This gear is also the output shaft of a wheel-driving servo. It turns endlessly at up to 53 rpm and gives 0.54 N m at stall, with 54 N sideways on the spline.

Heights from the lower bearing's underside:
- Lower bearing, 8 mm outside, 0 to 2.5 mm, on a fixed hollow post.
- Upper bearing, 6 mm bore, 8.4 to 11.4 mm.
- Standard 25-tooth V spline, 5.9 mm over the teeth and 5.35 mm at the root, usable from 12.2 to 16.2 mm. A 3 mm tapping screw holds the wheel.
- With that screw out, a 2 mm driver must pass right through to an adjuster in the post.
- Driven by a glass-filled nylon pinion, 10 teeth, module 0.6, shift +0.2, tip 7.58 mm, 11.2 mm away, 0 to 5 mm; reduction 2.7. Above it a 15.2 mm wheel turns on the same axis.
- Walls limit the diameter to 17.4 mm.
- 200,000 a year, low cost.

A 2.7 step from 10 teeth means 27 teeth of module 0.6, with tips at 17.1 mm. The face is 4.7 mm, for a tooth force of 0.54 N m / 8.1 mm = 67 N.

Wheel, shaft and spline are one acetal moulding, so no joint has to carry the torque. At the spline's root, round the 3 mm screw, 540 N mm gives about 20 MPa of shear.

The lower bearing presses into six crush ribs inside the wheel, almost level with the tooth force. The upper one slides on a 5.98 mm journal. Between them the hub is 6.7 to 6.8 mm across, which clears the wheel that turns beside it by 0.2 mm.

The screw hole is 2.5 mm and 7 mm deep. Below that it opens into a core that widens downward from 2.8 to 3.4 mm, which lets the driver through and keeps the hub's wall even. A groove 2.1 mm deep does the same for the wheel. With no stop lug, it turns without end.

Teeth, journal and spline lie in one mould half, so they run true to each other. Three gates feed the underside.

CAD program (FreeCAD, mm):

```python
"""Output gear."""

import FreeCAD as App
import Part
from FreeCAD import Vector
from math import acos, cos, pi, radians, sin, tan

wall = 1.2  # top cover and gear deck
draft = 0.5
lead_in = 0.3
edge_break = 0.2
close_play = 0.05
boss_top = 37.5
pressure_angle = 20
output_wheel = (27, 0.6, -0.19, 17.1, 15.28)
count, module, shift, tip_d, form_d = output_wheel
first_face = 1
second_face = 1.7
output_face = 4.7
gear_gap = 0.3  # between wheels that pass over each other
end_play = 0.2
gear_rim = 1.3
gate_d = 1  # each gear is fed by three pin gates in a ring, whose scars lie in recesses
gate_scar = 0.1
gate_recess_d = 2.2
gate_ring = (5.8, 0.5)  # radius, and depth of the recesses
deck_under = 20.5
deck_top = deck_under + wall
first_z = deck_top + gear_gap
second_z = first_z + first_face + gear_gap
third_z = second_z + second_face + gear_gap
spline_d = 5.9  # standard 25-tooth servo spline (Futaba 3F), with V teeth
spline_root_d = 5.35
spline_land = 0.1
spline_teeth = 25
spline_top = 41.5
spline_chamfer = (0.4, 0.8)
horn_hole = 2.5  # takes the horn's 3 mm tapping screw
horn_hole_depth = 7  # from there it opens into the hub, so that a 2 mm driver reaches the potentiometer
upper_bearing = (6, 10, 3)  # bore, outside, width: MR106ZZ
lower_bearing = (5, 8, 2.5)  # MR85ZZ
bearing_ring = 0.55
seat_ribs = 6
seat_clear = 0.08  # a ribbed seat is this much too wide, and its flat ribs are too tight by the crush
bearing_crush = 0.08
bearing_slip = 0.02  # the inner rings are a push fit, held by shoulders
boss_lip = 0.8
upper_bearing_z = boss_top - boss_lip - upper_bearing[2]
hub_d = 6.7
hub_core_d = 3.4
hub_groove = (4.3, 5.3, 2.1)  # inner radius at its mouth and at its floor, and depth
Z = Vector(0, 0, 1)


def lean(height, angle=draft):
    """How far a drafted face moves over a height."""
    return height * tan(radians(angle))


def polar(r, angle):
    """The point at a radius and an angle in radians."""
    return Vector(r * cos(angle), r * sin(angle), 0)


def polygon(points):
    """The face inside a closed row of corners."""
    return Part.Face(Part.makePolygon(points + points[:1]))


def turned(*points):
    """A profile of (radius, height) points, revolved around Z."""
    return polygon([Vector(r, 0, z) for r, z in points]).revolve(Vector(0, 0, 0), Z, 360)


def ribbed_seat(d, depth, crush, ribs=seat_ribs):
    """The room for a round part, from its mouth on z = 0 upward: a clear bore with flat crush ribs and a lead-in."""
    corner_r = (d - crush) / 2 / cos(pi / ribs)
    flats = polygon([polar(corner_r, (2 * k + 1) * pi / ribs) for k in range(ribs)]).extrude(Z * depth)
    bore = Part.makeCylinder((d + seat_clear) / 2, depth).common(flats)
    return bore.fuse(Part.makeCone(d / 2 + lead_in, d / 2 - lead_in, 2 * lead_in)).removeSplitter()


base_r = count * module * cos(radians(pressure_angle)) / 2


def half_angle(r):
    """Half a tooth's thickness at a radius, in radians."""
    angle = radians(pressure_angle)
    roll = acos(base_r / r)
    return (pi / 2 + 2 * shift * tan(angle)) / count + tan(angle) - angle - tan(roll) + roll


def root_r():
    """The floor of the round root, which is tangent to both flanks."""
    form_r = form_d / 2
    gap, roll = pi / count - half_angle(form_r), acos(base_r / form_r)
    return form_r * (cos(gap) - sin(gap) * tan((pi / 2 - roll - gap) / 2))


def gear_outline():
    """Involute teeth with full round roots; a tooth points along x."""
    form_r, tip_r = form_d / 2, tip_d / 2

    def flank(r, tooth, side):
        return polar(r, 2 * pi * tooth / count + side * half_angle(r))

    def flank_edge(tooth, side):
        curve = Part.BSplineCurve()
        curve.interpolate([flank(r, tooth, side) for r in radii])
        return curve.toShape()

    radii = [form_r + (tip_r - form_r) * k**1.5 for k in (0, 0.25, 0.5, 0.75, 1)]
    edges = []
    for tooth in range(count):
        root = polar(root_r(), 2 * pi * (tooth + 0.5) / count)
        edges += [
            flank_edge(tooth, -1),
            Part.LineSegment(flank(tip_r, tooth, -1), flank(tip_r, tooth, 1)).toShape(),
            flank_edge(tooth, 1),
            Part.Arc(flank(form_r, tooth, 1), root, flank(form_r, tooth + 1, -1)).toShape(),
        ]
    return Part.Face(Part.Wire(edges))


def gate_recesses():
    """Three recesses in a ring, from a face on z = 0 upward, each round the scar of its gate."""
    ring, depth = gate_ring
    recess = Part.makeCone(gate_recess_d / 2, gate_recess_d / 2 - lead_in, depth, Vector(ring, 0, 0))
    recess = recess.cut(Part.makeCylinder(gate_d / 2, depth, Vector(ring, 0, depth - gate_scar)))
    return [recess.rotated(Vector(0, 0, 0), Z, 120 * k) for k in range(3)]


def spline_outline(z):
    def land(d, tooth):
        turn = App.Rotation(Z, tooth * 360 / spline_teeth)
        return [turn.multVec(Vector(d / 2, side * spline_land / 2, z)) for side in (-1, 1)]

    return polygon([point for k in range(spline_teeth) for point in land(spline_d, k) + land(spline_root_d, k + 0.5)])


# It has no stop lug and doesn't touch the potentiometer, so it turns without end.
face, top = output_face, spline_top - third_z
shoulder = upper_bearing_z - end_play - third_z
journal, journal_top = (upper_bearing[0] - bearing_slip) / 2, upper_bearing_z + upper_bearing[2] - third_z
seat, seat_depth = lower_bearing[1] / 2, lower_bearing[2]
rim, hole_floor = root_r() - gear_rim, top - horn_hole_depth

spline = spline_outline(journal_top).extrude(Z * (top - journal_top))
spline = spline.cut(turned(
    (spline_d / 2 - spline_chamfer[0], top),
    (spline_d / 2 + spline_chamfer[0], top - 2 * spline_chamfer[1]),
    (spline_d / 2 + spline_chamfer[0], top),
))

gear = gear_outline().extrude(Z * face)
hub = turned(
    (0, face),
    (hub_d / 2 + edge_break + close_play, face),
    (hub_d / 2 + close_play, face + edge_break),
    (hub_d / 2, shoulder),
    (journal, shoulder),
    (journal, journal_top),
    (0, journal_top),
)
gear = gear.fuse(hub).fuse(spline).removeSplitter()

# Seat of the lower bearing, the cored hub and the hole for the horn's screw
gear = gear.cut(ribbed_seat(*lower_bearing[1:], bearing_crush))
gear = gear.cut(turned(
    (0, seat_depth),
    (seat - bearing_ring, seat_depth),
    (seat - bearing_ring - lead_in, seat_depth + lead_in),
    (hub_core_d / 2 + lead_in, seat_depth + lead_in),
    (hub_core_d / 2, seat_depth + 2 * lead_in),
    (hub_core_d / 2 - lead_in, hole_floor),
    (horn_hole / 2 - lean(horn_hole_depth), hole_floor),
    (horn_hole / 2, top - lead_in),
    (horn_hole / 2 + lead_in, top),
    (0, top),
))
# Groove that evens the wheel's wall
gear = gear.cut(turned(
    (hub_groove[0], face),
    (hub_groove[1], face - hub_groove[2]),
    (rim - edge_break, face - hub_groove[2]),
    (rim, face),
))
for recess in gate_recesses():
    gear = gear.cut(recess)

result = gear
Part.show(result)
```
